Join the blade disc of a robotic mower to its motor. The pair turns at 2,800 rpm either way, with 0.4 N m at most, and brakes hard. If a blade is lost, about 26 N pull sideways.

z is measured up from the underside of the blades. The motor's shaft comes down from above: 8 mm, ending at z = 3, with an M4 hole in its end, a shoulder of 10 mm diameter at z = 20, and a flat 3.5 mm from the axis between z = 12 and 18. The disc is plastic, from z = 1.3 to 4.3, with a 14.2 mm centre hole and three 4.6 mm holes at radius 13 for M4 × 10 screws from below. Motor screw heads at radius 20 hang down to z = 17. The disc has to come off without disturbing the motor. Wet grass, 20,000 a year.

At 2,800 rpm the disc must run true, so its seat, its pilot and the shaft's bore are turned in one chucking. Aluminium 6061-T6 stays light on the shaft and resists wet grass.

A 36 mm flange, 6 mm thick, backs the plastic disc, and a 14 mm pilot centres it. Three tapped M4 holes in the flange take the disc's screws, so the disc comes off while the hub stays on the shaft.

Above the flange a 20 mm neck runs up to the shaft's shoulder at z = 20. It passes inside the motor's screw heads, and the flange's top at z = 10.3 lies well below them. The hub's lower end is at z = 1.8, beyond the shaft's end at z = 3, so the washer under the end screw presses on the hub, not on the shaft, and draws it against the shoulder.

A set screw at z = 15 bears on the flat and keeps the hub from turning in either direction. The edge of its 2.5 mm tip then takes 0.4 / 0.00125 = 320 N. The neck gives it 6 mm of thread.

The model, in FreeCAD:

```python
"""Disc hub. The end screw draws it against the shaft's shoulder."""

import math

import FreeCAD as App
import Part
from FreeCAD import Vector


def circle_of(radius, count, first=0, x=0, y=0):
    return [(x + radius * math.cos(a), y + radius * math.sin(a)) for a in (math.radians(first + 360 * k / count) for k in range(count))]


THIN = 3.0
DISC_SCREWS = circle_of(13, 3, 60)
DISC_Z = 1.3
DISC_HUB_TOP = 20
DISC_HUB_T = 6
SET_SCREW_Z = 15
DISC_HUB_STEPS = [(DISC_Z + 0.5, 13.2), (DISC_Z + 0.9, 14), (DISC_Z + THIN, 14), (DISC_Z + THIN, 36), (DISC_Z + THIN + DISC_HUB_T, 36), (DISC_Z + THIN + DISC_HUB_T, 20), (DISC_HUB_TOP - 0.5, 20), (DISC_HUB_TOP, 19)]
BLADE_SHAFT = 8


def peg(*steps):
    """A round post, or the room of a hole, through steps of (height, diameter)."""
    points = [Vector(0, 0, steps[0][0]), *(Vector(d / 2, 0, z) for z, d in steps), Vector(0, 0, steps[-1][0])]
    section = Part.Face(Part.makePolygon(points + points[:1]))
    return section.revolve(Vector(0, 0, 0), Vector(0, 0, 1), 360)


hub = peg(*DISC_HUB_STEPS)
hub = hub.cut(peg((0, BLADE_SHAFT), (DISC_HUB_TOP - 0.3, BLADE_SHAFT), (DISC_HUB_TOP, BLADE_SHAFT + 0.6)))
for x, y in DISC_SCREWS:
    hub = hub.cut(Part.makeCylinder(2, 12, Vector(x, y, 0)))  # M4
hub = hub.cut(Part.makeCylinder(2, 12, Vector(0, 0, SET_SCREW_Z), Vector(1, 0, 0)))  # M4, onto the shaft's flat

result = hub.removeSplitter()
Part.show(result)
```
